Between each end of a rover's rigid cross beam and the sheet wall beside it there is a gap of 0.3 to 0.9 mm, nominally 0.6, which must be filled so that the clamping screws do not bend the wall. With the pivot axis as datum, the beam's end face is up to 81.6 mm wide and runs from 58 below to 65.5 above; the wall has an upright slot, 31 x 83, centred 2.5 below, and six M3 screws cross the gap at 27 to each side and at heights -46, 2 and 50. A bearing's 35 mm outer ring lies flush in the beam's face and must not creep out, the piece goes in from above once the beam stands in place, and four are needed a year.

The gap differs from one bent and painted box to the next, so thickness is the one size left open until assembly. I laser-cut the piece from 5052 sheet. The nominal thickness is 0.61 mm, and other stock sheets cover the rest of the range.

One plate, 81.6 x 123.5 mm, covers the whole end face. Six loose washers would have to be held in a gap that nobody can reach, while a plate slides down the wall in one move. All six screws then clamp on the same thickness.

Its slot repeats the wall's 31 x 83. At 31 wide it overlaps the 35 mm bearing ring by 2 on each side and shuts it in. The screw holes are 4 mm, which leaves the M3 screws 0.5 of play for lining up. Sheet this thin would bend in a tumbler, so the burrs are brushed off.

The model, in build123d:

```python
"""Wall shim. Fills the play that lets the cross beam down between the walls. y is up, the pivot at the origin."""

from build123d import *

PIVOT_Z = 290
PLATE = 3.04
SEAM = 0.2  # play on each side in the 82 mm gap of the box's rim, through which the shim goes down
ARCH_W, ARCH_H, ARCH_Z = 31, 83, -2.5  # its middle from the pivot
SIDE_SCREWS = [(y, z) for y in (-27, 27) for z in (-46, 2, 50)]
SIDE_HOLE = 4  # as in the wall: M3 screws, with play for lining up
LID_Z = 357.5
DIMPLE_H = 2
FRAME_GAP = 82
FRAME_Z = LID_Z - DIMPLE_H - PLATE
CARRIER_W = FRAME_GAP - 2 * SEAM
CARRIER_Z = (-58, FRAME_Z + PLATE - PIVOT_Z)
WALL_SHIM = 0.61  # stock sheet, chosen from 0.3 to 0.91 to suit the bent and painted box
FROM_TOP = (Align.CENTER, Align.CENTER, Align.MAX)


def holes(plane, points, d, depth, mouth=0):
    """Holes into the plane, at (x, y) of that plane; mouth: the diameter of a 90 degree countersink."""
    with Locations(plane), Locations(*points):
        Cylinder(d / 2, depth, align=FROM_TOP, mode=Mode.SUBTRACT)
        if mouth:
            Cone(d / 2, mouth / 2, (mouth - d) / 2, align=FROM_TOP, mode=Mode.SUBTRACT)


low, high = CARRIER_Z
with BuildPart() as shim:
    with BuildSketch():
        with Locations((0, (low + high) / 2)):
            RectangleRounded(CARRIER_W, high - low, 1)
        with Locations((0, ARCH_Z)):
            SlotOverall(ARCH_H, ARCH_W, rotation=90, mode=Mode.SUBTRACT)
    extrude(amount=WALL_SHIM)
    holes(Plane.XY.offset(WALL_SHIM), SIDE_SCREWS, SIDE_HOLE, WALL_SHIM)

result = shim.part
```
